- Holds down one side of a bowl's lid. Two per machine, 8,000 a year.
- Datum: the lid's lower rim, and the axis of the latch rod when shut, 10 mm outside the bowl's wall.
- Bowl: stainless, 200 mm across. A bead begins 8.5 mm below the datum and bulges 3 mm.
- Rod: 4 mm thick and vertical. It arrives sideways as the lid turns its last 8 degrees, clockwise seen from above, at 110 mm from the bowl's axis. The catch must stop it at the shut position.
- Nut on the rod: 12 mm across, 13 mm high. It then rises against the catch, 10.5 mm below the datum, and pulls up with 290 N.
- Room: 18 mm out from the bowl's wall, as the machine is 236 mm wide.
- Flour dust and damp cloths.

The rod comes from the side, so the catch is a shelf with a slot open at one end. The slot is 5.6 mm wide, which gives the 4 mm rod room for its curved path, and its closed end stops the rod exactly at the shut position.

The slot cuts the shelf's outer half off from the wall; it hangs only on the closed end. So a gusset stands under that end and runs back to a plate on the bowl. At the wall, a plain 2.5 mm shelf would bear 290 N × 7.5 mm / (17.5 × 2.5² / 6 mm³) = 119 MPa; beside the slot, the gusset carries most of the load. But the relief for the bead would leave only 2.1 mm at a sharp corner of shelf and back, where the same sum gives 290 N × 8.25 mm / (17.5 × 2.12² / 6 mm³) = 182 MPa, on the side that the nut's pull stretches. So the shelf meets the back and the gusset in a radius of 1 mm. That brings the corner at the back to 2.5 mm, and its stress to 290 N × 8.1 mm / (17.5 × 2.54² / 6 mm³) = 125 MPa.

Shelf, gusset and back are one investment casting in 304, with 2.5 mm walls, and it welds to the stainless bowl. The back is 23 mm high, hollowed to the bowl's radius and relieved at the top for the bead. It leaves the nut 1.5 mm on each closed side, and 0.5 mm beside the radii under the shelf.

CAD program (OpenSCAD, mm):

```openscad
/* Catch. A slotted shelf with a back and a gusset, cast in one; the slot's end stops the lid's twist.
z = 0 is the shelf's top, 8 mm below the lid's lower rim; the shut rod stands at x = y = 0, and x points away from the bowl. */

$fn = 96;

BOWL_R = 100;
ROD_OUT = 10;
ROD_D = 4;
CATCH_T = 2.5;
CATCH_W = 15;
CATCH_H = 23;
CATCH_OUT = 8;
ROD_SLOT = 5.6;
INNER_R = 1;  // where the shelf meets the back and the gusset

half = CATCH_W / 2;
eps = 0.01;

// points of the arc that rounds corner p, on the way from a to b
function rounded(a, p, b, r, steps = 16) =
    let (
        u = (a - p) / norm(a - p),
        v = (b - p) / norm(b - p),
        h = acos(u * v) / 2,
        c = p + (u + v) / norm(u + v) * r / sin(h),
        start = p + u * r / tan(h) - c,
        from = atan2(start[1], start[0]),
        sweep = -sign(cross(u, v)) * (180 - 2 * h)
    )
    [for (i = [0 : steps]) c + r * [cos(from + sweep * i / steps), sin(from + sweep * i / steps)]];

module shelf() {
    translate([0, 0, -CATCH_T])
        linear_extrude(CATCH_T)
            difference() {
                hull() {
                    translate([-ROD_OUT - 1, -half - CATCH_T])
                        square([1, CATCH_W + CATCH_T]);
                    translate([CATCH_OUT - 1, -half - CATCH_T + 1])
                        circle(1);
                    translate([CATCH_OUT - 3, half - 3])
                        circle(3);
                }
                slot();
            }
}

module slot() {
    translate([0, CATCH_W - ROD_D / 2])
        hull()
            for (side = [-1, 1])
                translate([0, side * (CATCH_W - ROD_SLOT / 2)])
                    circle(d = ROD_SLOT);
}

module gusset() {
    top = [CATCH_OUT - 1, 0];
    nose = [CATCH_OUT - 1, -6];
    waist = [-3, -12];
    foot = [CATCH_T - ROD_OUT, -CATCH_H];

    translate([0, -half, 0])
        rotate([90, 0, 0])
            linear_extrude(CATCH_T)
                polygon(concat(
                    [[-ROD_OUT - 1, 0], top],
                    rounded(top, nose, waist, 2),
                    rounded(nose, waist, foot, 10),
                    [foot, [-ROD_OUT - 1, -CATCH_H]]
                ));
}

module back() {
    translate([-CATCH_T - ROD_OUT, -half - eps, -CATCH_H])
        cube([2 * CATCH_T, CATCH_W + eps, CATCH_H]);
}

module bowl() {
    translate([-ROD_OUT - BOWL_R, 0, 0])
        rotate_extrude($fn = 720)
            polygon([
                [0, -CATCH_H - eps],
                [BOWL_R, -CATCH_H - eps],
                [BOWL_R, -2],
                [BOWL_R + 2 + eps, eps],  // clears the bead
                [0, eps],
            ]);
}

module inner_fillet(length) {
    linear_extrude(length)
        difference() {
            translate([-eps, -eps])
                square(INNER_R + eps);
            translate([INNER_R, INNER_R])
                circle(INNER_R);
        }
}

difference() {
    union() {
        shelf();
        gusset();
        back();

        // the nut's pull stretches these corners, and the bead's relief thins the one at the back
        translate([CATCH_T - ROD_OUT, -half - eps, -CATCH_T])
            rotate([-90, 0, 0])
                inner_fillet(CATCH_W + eps);
        translate([CATCH_OUT - 1, -half, -CATCH_T])
            rotate([-90, 0, 90])
                inner_fillet(CATCH_OUT - 1 + ROD_OUT - CATCH_T + eps);
    }
    bowl();
}
```
